Inside an oven's hood, live terminals must be shut off from the heater. Design the partition; we build 750 ovens a year.

The hood is a steel channel, open below, 88 mm wide inside. Measure heights down from the underside of its top. A hairpin heater, 8 mm thick, comes through the partition with two legs 36 mm apart, 27 mm down. Its mounting plate has two M4 studs between them, 14 mm apart, at the same height. The heater is held fast only here, and is earthed here too.

A thermal cut-out on an M4 stud, 14 mm across, must feel the partition's heat close to one leg, on the terminal side. A removable floor closes the terminal space, 53 mm down. It is held by two 2.9 mm tapping screws, 60 mm apart and 8 mm behind the partition's hot face.

The heater weighs 0.22 kg. The partition may get to 200 °C.

A shallow tray of 1 mm DC01 does it: a wall of 53 by 88 mm that fills the hood's section, with 14 mm flanges bent toward the terminals on all four sides. Three flanges lie against the hood and are spot welded, which fixes the wall and earths it. The fourth carries the floor. Its two 2.2 mm holes take the tapping screws directly, 6 mm in from the flange's edge.

The heater's legs pass through 9 mm holes, with 0.5 mm all round. Two 4.5 mm holes take its studs. Toothed washers under their nuts bite through the paint, so the same nuts hold the heater and earth it.

The cut-out's hole lies 16 mm below one leg. That leaves 5 mm between its body and the leg's outline, near enough to feel the heat without touching.

At 750 a year, laser cutting and four bends need no special tool. Mild steel welds well to the hood, and both get heat-resistant paint together afterwards.

The model, in build123d:

```python
"""Terminal wall. Shuts the hood's end off as a terminal box; x points up.

The origin is the middle of its hot face, 26.5 under the underside of the hood's top. The constants give heights over the table, where that underside is at 336.
"""

from build123d import *

CLEAR = {2: 2.4, 2.5: 2.9, 3: 3.4, 4: 4.5, 5: 5.5, 6: 6.6, 8: 9}


class Drilled(BasePartObject):
    """A hole from each location down."""

    def __init__(self, d, depth):
        super().__init__(Solid.make_cylinder(d / 2, depth, Plane((0, 0, -depth))), mode=Mode.SUBTRACT)


HOOD, HOOD_TOP, HOOD_SHEET = (462, 90, 58), 337, 1
REFLECTOR_Z = 327
WALL_X = 154
WALL_Z = 283
WALL_FLANGE = 14
COVER_SCREW = (8, 30)
CUT_OUT_AT = (-18, 293)
ELEMENT_GAP = 36
ELEMENT_D = 8
ELEMENT_DROP = 18
ELEMENT_STUDS = (-7, 7)


def pan(length, width, height, t, ends=True):
    """A sheet under z = 0 with its long edges, and its ends, bent down at a radius of its thickness."""
    with BuildPart() as part:
        for plane, across, along in ((Plane.YZ, width, length - (4 * t + 1) * ends), (Plane.XZ, length, width - 4 * t - 1))[:1 + ends]:
            with BuildSketch(plane) as profile:
                Rectangle(across, height, align=(Align.CENTER, Align.MAX))
                fillet(profile.vertices().group_by(Axis.Y)[-1], 2 * t)
                with BuildSketch(mode=Mode.SUBTRACT) as inside:
                    with Locations((0, -t)):
                        Rectangle(across - 2 * t, height, align=(Align.CENTER, Align.MAX))
                    fillet(inside.vertices().group_by(Axis.Y)[-1], t)
            extrude(amount=along / 2, both=True)
    return part.part


def on_wall(y, z):
    """A place on the terminal wall's hot face, from a place in the oven; z points out of the face."""
    return Pos(z - (WALL_Z + HOOD_TOP - HOOD_SHEET) / 2, y)


COVER_HOLES = [(WALL_X + COVER_SCREW[0], way * COVER_SCREW[1]) for way in (1, -1)]

element = REFLECTOR_Z - ELEMENT_DROP
with BuildPart() as part:
    add(pan(HOOD_TOP - HOOD_SHEET - WALL_Z, HOOD[1] - 2 * HOOD_SHEET, WALL_FLANGE, HOOD_SHEET))
    with Locations(*(on_wall(way * ELEMENT_GAP / 2, element) for way in (1, -1))):
        Drilled(ELEMENT_D + 1, HOOD_SHEET)
    with Locations(*(on_wall(y, element) for y in ELEMENT_STUDS), on_wall(*CUT_OUT_AT)):
        Drilled(CLEAR[4], HOOD_SHEET)
    with Locations(*(on_wall(y, WALL_Z) * Pos(0, 0, WALL_X - x) * Rot(0, -90, 0) for x, y in COVER_HOLES)):
        Drilled(2.2, HOOD_SHEET)

result = part.part
```
